This is the backbone of a 21.7 x 8 mm servo: it carries the motor below and the gears above, and 100,000 are wanted a year. Datum is the middle of the servo's underside, x toward the output; neighbours meet it at z = 12.7 on top, and below at z = 4 up to x = -2.6 and 6.4 beyond, with 1 mm screws passing at (±9.9, ±3.05). It holds a 6 mm motor at (-3.52, 0.15), front face z = 10.45 with a 2.2 mm nose; steel pins of 0.7 mm at (2.55, 0) from z = 9.15 and 0.5 mm at (-1.15, -1.06) from 10.45; a 1 mm turning shaft at (6.85, 0) whose 5.2 mm carrier tops out at 9.7; a 6 x 0.5 mm wafer there at z = 7, with a 1.2 mm ear toward -x, and below it the cover's 6 mm spigot, pressed into the same pocket from z = 6.4 to 6.9; gears resting at z = 10.65 (5.4 mm web), 10.9 (on the 0.5 mm pin) and 11.6; a 5.6 x 0.6 mm board centred at (-8.4, -0.35); and a lead 2.1 x 0.7 mm entering at x = -6.85, +y.

Gear centres stay true more easily if one piece holds the foot of every axle, so a single PA6 moulding forms the deck, with the gear tray above and all pockets below.

The motor and the wafer are each gripped by six crush ribs that are 0.09 mm tight on the diameter. This centres them without a precise bore. The motor's nose is also centred, in a 2.21 mm hole. A tight slot for the ear keeps the wafer from turning.

The 0.7 mm pin is pressed into 1.5 mm of depth. The 0.5 mm pin has only the 0.45 mm deck, so its upper end needs support from above. The shaft runs in a bush 1.9 mm long with 0.02 mm of play. A dish in the deck makes room for the lower gear's web, and 1.8 mm pads carry its thrust and that of the gear at 11.6. The gear on the 0.5 mm pin runs on the deck itself.

A spigot 0.5 mm high rises round the gear room to locate the part above. The board slides between corner posts and two guide ribs. The lead bends in over a rounded saddle.

The model, in build123d:

```python
"""Middle section."""

import math
from build123d import *

def polar(radius, degrees, about=(0, 0)):
    return about[0] + radius * math.cos(math.radians(degrees)), about[1] + radius * math.sin(math.radians(degrees))


LENGTH, WIDTH, CORNER = 21.7, 8, 0.7
WALL = 0.6
DRAFT = 0.5
PLAY, FIT = 0.05, 0.2  # a side at lips, and in slots and pockets that only hold
LEAD_IN = 0.15
STEP_X, LOW_SEAM, UPPER_SEAM = -2.6, 4, 12.7
PLATE_Z = 5.8
PLATE_TOP = PLATE_Z + WALL
TAB_Z = 16.1
LAP = 0.3
LAP_RISE = 0.5
PARTITION_X = -5.2  # between the board's room and the gears
CHANNEL_X, CHANNEL_WIDTH, CHANNEL_DEPTH = -6.85, 2.3, 0.75  # for the lead, in the back face
CHANNEL_TOP = 10.8  # the lead turns into the case here, over a saddle
LEAD_SQUEEZE = 0.15
SCREW_X, SCREW_Y = 9.9, 3.05
SCREWS = [(x, y) for x in (-SCREW_X, SCREW_X) for y in (-SCREW_Y, SCREW_Y)]
SCREW_HOLE = 1.15
POST = 0.95  # from a screw's axis to the inner faces of its corner post
MOTOR_CENTRES, SHORT_CENTRES, OUTPUT_CENTRES = 2.66, 3.85, 4.3
MOTOR_ANGLE, SHORT_ANGLE = 153, 196  # of the motor from the short pin, and of the short pin from the gear pin
RUN = 0.02
PRESS = 0.03
GAP = 0.15
AXIS_X = (LENGTH - WIDTH) / 2
PIN_X = AXIS_X - OUTPUT_CENTRES
SHORT_PIN_AT = polar(SHORT_CENTRES, SHORT_ANGLE, (PIN_X, 0))
MOTOR_AT = polar(MOTOR_CENTRES, MOTOR_ANGLE, SHORT_PIN_AT)
DECK_Z, DECK_TOP = 10.45, 10.9
PAD_D, PAD = 1.8, 0.1  # thrust pads on the deck
SECOND_FACE = 0.45
WEB_D, WEB_DROP = 5.4, 0.35  # inside its teeth the second wheel is thicker, and dips into a dish in the deck
SECOND_Z = DECK_TOP + PAD
DISH_Z = DECK_TOP - WEB_DROP
POCKET_TOP = DISH_Z - WALL
THIRD_Z = SECOND_Z + SECOND_FACE + GAP
PIN_D = 0.7
PIN_Z = 9.15
SHORT_PIN_D = 0.5
PIN_PRESS, SEAT_PLAY = 0.01, 0.01
MOTOR_D = 6
NOSE_D = 2.2
RIBS, RIB_ANGLE, RIB_HEIGHT, RIB_CRUSH = 6, 10, 0.1, 0.09  # crush ribs in its pocket and the track's; the crush is on the diameter
POT_D, SPIGOT = 5.6, 0.6
TRACK_D = 6
TRACK = 0.5
TRACK_Z = PLATE_TOP + SPIGOT
EAR, EAR_REACH = 1.2, 3.6  # keys the track
SHAFT_D = 1
CARRIER_Z = 8.4
CARRIER_HEIGHT = 1.3
BUSH_D = 2.2
BOARD_X = -8.4
BOARD_Y = -0.35
BOARD_WIDTH = 5.6
BOARD = 0.6
BOARD_ROOM_X, GUIDE = -7.05, 0.35  # where its room ends at the motor's pocket, and how far the guide ribs reach over its edges
CORE_D = 0.7
LEAD_Y, LEAD_BEND = (WIDTH - CHANNEL_DEPTH) / 2, 2.25  # in the channel, and its radius over the saddle
BASE = (Align.CENTER, Align.CENTER, Align.MIN)


def level(z):
    return Plane.XY.offset(z)


def lean(height):
    """How far a drafted wall moves in over that height."""
    return height * math.tan(math.radians(DRAFT))


def drafted_block(length, width, wide_z, narrow_z, corner=0, at=(0, 0)):
    """A block of that size at wide_z, drafted toward narrow_z, with rounded upright edges."""
    with BuildPart() as block:
        with BuildSketch(Plane((*at, wide_z), x_dir=(1, 0, 0), z_dir=(0, 0, narrow_z - wide_z))):
            Rectangle(length, width)
        extrude(amount=abs(narrow_z - wide_z), taper=DRAFT)
        if corner:
            fillet(block.edges().group_by(Axis.Z)[1], corner)
    return block.part


def room(mouth, floor, wall, x0=-LENGTH, x1=LENGTH, channel=False):
    """The inside of the case from x0 to x1: within the walls and corner posts, and behind the lead's channel. It narrows from mouth to floor."""
    x0, x1 = max(x0, wall - LENGTH / 2), min(x1, LENGTH / 2 - wall)
    grown = wall + lean(abs(floor - mouth))
    post = POST + grown - WALL
    with BuildPart() as inside:
        add(drafted_block(x1 - x0, WIDTH - 2 * wall, mouth, floor, at=((x0 + x1) / 2, 0)))
        with Locations(*[(x + math.copysign(post, x), y + math.copysign(post, y)) for x, y in SCREWS]):
            add(drafted_block(4 * post, 4 * post, floor, mouth, post), mode=Mode.SUBTRACT)
        if channel:
            with Locations((CHANNEL_X + CHANNEL_WIDTH / 2 + WALL - LENGTH / 2, WIDTH - CHANNEL_DEPTH - grown)):
                add(drafted_block(LENGTH, WIDTH, floor, mouth, 1.5 * WALL), mode=Mode.SUBTRACT)
    return inside.part


def lap(play=0):
    """The block that the gear room's spigot is cut from: the inner half of its four walls, clear of the corner posts."""
    clear = POST + 2 * PLAY
    with BuildPart() as spigot:
        with BuildSketch(level(UPPER_SEAM)):
            for x, y in ((SCREW_X - clear, WIDTH / 2 - TOP_WALL + LAP), (LENGTH / 2 - TOP_WALL + LAP, SCREW_Y - clear)):
                with Locations(((PARTITION_X + x) / 2, 0)):
                    Rectangle(x - PARTITION_X + 2 * play, 2 * (y + play))
        extrude(amount=LAP_RISE + 5 * play)
    return spigot.part


def lead_channel(z0, z1):
    return drafted_block(CHANNEL_WIDTH, 2 * CHANNEL_DEPTH, z0, z1, at=(CHANNEL_X, WIDTH / 2))


def lead_bend(side):
    """Along x: the saddle inside the lead's bend (side -1), or the room that the bend takes (side 1)."""
    with BuildPart() as bend:
        with Locations(Location((CHANNEL_X, LEAD_Y - LEAD_BEND, CHANNEL_TOP), (0, 90, 0))):
            Cylinder(LEAD_BEND + side * (CORE_D - LEAD_SQUEEZE) / 2, 2 * CHANNEL_WIDTH)
    return bend.part


def ring_sector(z, inner, outer, middle, angle):
    with BuildSketch(level(z)) as sector:
        with BuildLine():
            arcs = [CenterArc((0, 0), d / 2, middle - angle / 2, angle) for d in (inner, outer)]
            for end in (0, 1):
                Line(arcs[0] @ end, arcs[1] @ end)
        make_face()
    return sector.sketch


def bore(d, z_mouth, z_end, lead_in=LEAD_IN):
    """A round hole along z with a lead-in at its mouth, as a solid to subtract."""
    way = math.copysign(lead_in, z_end - z_mouth)
    with BuildPart() as hole:
        with BuildSketch(Plane.XZ):
            Polygon((0, z_mouth), (d / 2 + lead_in, z_mouth), (d / 2, z_mouth + way), (d / 2, z_end), (0, z_end), align=None)
        revolve(axis=Axis.Z)
    return hole.part


def ribbed_pocket(d, z_end, turn=0):
    """A pocket from the middle section's underside whose crush ribs centre and grip a round part, as a solid to subtract."""
    with BuildPart() as pocket:
        add(bore(d - RIB_CRUSH, PLATE_TOP, z_end))
        for k in range(RIBS):
            flute = ring_sector(PLATE_TOP, d / 2, d - RIB_CRUSH + 2 * RIB_HEIGHT, turn + 360 * (k + 0.5) / RIBS, 360 / RIBS - RIB_ANGLE)
            extrude(flute, amount=z_end - PLATE_TOP, dir=(0, 0, 1))
    return pocket.part


TOP_WALL, MIDDLE_WALL = WALL + lean(TAB_Z - UPPER_SEAM), WALL + lean(UPPER_SEAM - LOW_SEAM)  # from the body's outline, so that the draft leaves a full wall
CORINGS = [(1.6, -2.1, 2.4), (1.6, 2.1, 2.4), (0.7, 0, 1.1), (-6, -2.85, 0.8)]  # x, y and diameter

lap_top = UPPER_SEAM + LAP_RISE
with BuildPart() as middle:
    add(drafted_block(LENGTH, WIDTH, UPPER_SEAM, LOW_SEAM, CORNER))
    with Locations((STEP_X, 0, PLATE_TOP)):  # step in the lower seam
        Box(LENGTH, 2 * WIDTH, PLATE_TOP, align=(Align.MIN, Align.CENTER, Align.MAX), mode=Mode.SUBTRACT)
    # Gear tray inside its spigot, with the thrust pads of the second and third gear and the holes for both pins
    add(lap())
    chamfer(middle.edges().group_by(Axis.Z)[-1], 2 * PLAY)
    add(room(lap_top, DECK_TOP, TOP_WALL, x0=PARTITION_X + WALL / 2), mode=Mode.SUBTRACT)
    with Locations((PIN_X, 0, DISH_Z)):
        Cylinder((WEB_D + FIT) / 2, WEB_DROP, align=BASE, mode=Mode.SUBTRACT)
    for x, z in ((PIN_X, DISH_Z + PAD), (AXIS_X, THIRD_Z)):
        with Locations((x, 0, DISH_Z)):
            Cylinder(PAD_D / 2, z - DISH_Z, align=BASE)
    with Locations((PIN_X, 0)):
        add(bore(PIN_D - PIN_PRESS, DISH_Z + PAD, PIN_Z, PLAY), mode=Mode.SUBTRACT)
    with Locations(SHORT_PIN_AT):
        add(bore(SHORT_PIN_D - PIN_PRESS, DECK_TOP, DECK_Z, PLAY / 2), mode=Mode.SUBTRACT)
    # The board's room, open from end to end; its edges slide between the corner posts and two guide ribs
    add(room(LOW_SEAM, PLATE_TOP, MIDDLE_WALL, channel=True), mode=Mode.SUBTRACT)
    add(room(UPPER_SEAM, DECK_TOP, TOP_WALL, x1=PARTITION_X - WALL / 2, channel=True), mode=Mode.SUBTRACT)
    with BuildPart(mode=Mode.SUBTRACT):
        add(room(PLATE_TOP, DECK_TOP, MIDDLE_WALL + PLAY, x1=BOARD_ROOM_X, channel=True))
        with Locations(*[(BOARD_X + (BOARD + FIT + WALL) / 2, BOARD_Y + side * BOARD_WIDTH / 2) for side in (-1, 1)]):
            add(drafted_block(WALL, 2 * GUIDE, DECK_TOP, PLATE_TOP), mode=Mode.SUBTRACT)
    # The lead's channel, and the notch by which it enters
    add(lead_channel(LOW_SEAM, CHANNEL_TOP), mode=Mode.SUBTRACT)
    with BuildPart(mode=Mode.SUBTRACT):
        with Locations((CHANNEL_X, WIDTH / 2, CHANNEL_TOP)):
            Box(CHANNEL_WIDTH, WIDTH / 2, UPPER_SEAM - CHANNEL_TOP, align=BASE)
        add(lead_bend(-1), mode=Mode.SUBTRACT)
    with Locations(MOTOR_AT):  # the motor's pocket, and the hole that centres its nose
        add(ribbed_pocket(MOTOR_D, DECK_Z), mode=Mode.SUBTRACT)
        add(bore(NOSE_D + SEAT_PLAY, DECK_Z, DECK_TOP, PLAY), mode=Mode.SUBTRACT)
    with Locations((AXIS_X, 0)):  # the potentiometer's pocket: the track's seat, the tight slot for its ear, and the shaft's bush
        add(ribbed_pocket(TRACK_D, TRACK_Z + TRACK, 180 / RIBS), mode=Mode.SUBTRACT)
    with BuildSketch(Plane.YZ.offset(AXIS_X)):
        flank = [((EAR - PRESS) / 2 + LEAD_IN, PLATE_TOP), ((EAR - PRESS) / 2, TRACK_Z), ((EAR - PRESS) / 2, TRACK_Z + TRACK)]
        Polygon(*flank, *[(-y, z) for y, z in reversed(flank)], align=None)
    extrude(amount=-EAR_REACH - FIT / 2, mode=Mode.SUBTRACT)
    with BuildSketch(level(TRACK_Z + TRACK)):
        with Locations((AXIS_X, 0)):
            Circle(POT_D / 2)
    extrude(amount=POCKET_TOP - TRACK_Z - TRACK, taper=DRAFT, mode=Mode.SUBTRACT)
    bush_z = CARRIER_Z + CARRIER_HEIGHT
    with Locations((AXIS_X, 0, bush_z)):
        Cylinder(BUSH_D / 2, POCKET_TOP - bush_z, align=BASE)
    with Locations((AXIS_X, 0)):
        add(bore(SHAFT_D + RUN, bush_z, THIRD_Z), mode=Mode.SUBTRACT)
    with BuildSketch(level(PLATE_TOP)):  # cored out on both sides of the motor's pocket
        for x, y, d in CORINGS:
            with Locations((x, y)):
                Circle(d / 2)
    extrude(amount=POCKET_TOP - PLATE_TOP, taper=DRAFT, mode=Mode.SUBTRACT)
    with Locations(*SCREWS):
        add(bore(SCREW_HOLE, UPPER_SEAM, LOW_SEAM, PLAY), mode=Mode.SUBTRACT)

result = middle.part
```
